Needed: 600 a year of the pin on which a robot's sprung wheel arm swings, 3° each way, for the life of the machine. Measured from the middle of the pin, the two eyes that hold it reach from 24 to 36 mm on each side, with reamed bores of 20 mm. Between them runs the arm's boss, with a PTFE-lined bush of 20 mm bore and 16.5 mm length at each end. The load across the pin reaches 650 N. A steel web stands 42 mm from the middle on the inboard side. Technicians take the arm and its eyes out as one unit, and must then be able to remove the pin with hand tools. The air is dry but dusty.

Wear decides this pin, not strength. Even if the whole 650 N acted in the middle of a 60 mm span, bending would be 9.8 N m, or 12 MPa in a 20 mm pin. The lined bushes want a smooth, hard-wearing surface, so the pin is turned from 42CrMo4 bar and ground to 19.97 mm; a centre hole in one end supports it. It is then blackened, which hardly changes the size.

A circlip at each end holds it, so on the bench it comes out with one pair of pliers. The grooves are 19 mm in diameter and 1.3 mm wide, and their inner edges lie 72.2 mm apart, just outside the eyes. Beyond each groove 2.2 mm of metal remains. That makes the pin 79.2 mm long and keeps its end 2.4 mm from the web. Chamfers of 0.5 mm lead it through the bushes.

CAD program (CadQuery, mm):

```python
"""Pivot pin."""

import cadquery as cq

FORK_W = 72
LEAD_IN, CENTRE_HOLE = 0.5, (2.3, 4)  # centre holes of 60 degrees: radius and depth


def half_section(points):
    """(radius, z) points of a round piece."""
    return cq.Workplane("XZ").polyline(points).close()


def centred(z):
    """The section of a centre hole in the end face at z."""
    return [(CENTRE_HOLE[0], z), (0, z - CENTRE_HOLE[1])]


half, r = FORK_W / 2 + 0.1, 19.97 / 2
end = [(r, half), (9.5, half), (9.5, half + 1.3), (r, half + 1.3), (r, half + 3), (r - LEAD_IN, half + 3.5)]  # DIN 471 20 groove
pin = half_section(
    end + centred(half + 3.5) + [(0, -half - 3.5)] + [(x, -z) for x, z in end[::-1]]
).revolve(360, (0, 0, 0), (0, 1, 0))

result = pin
```
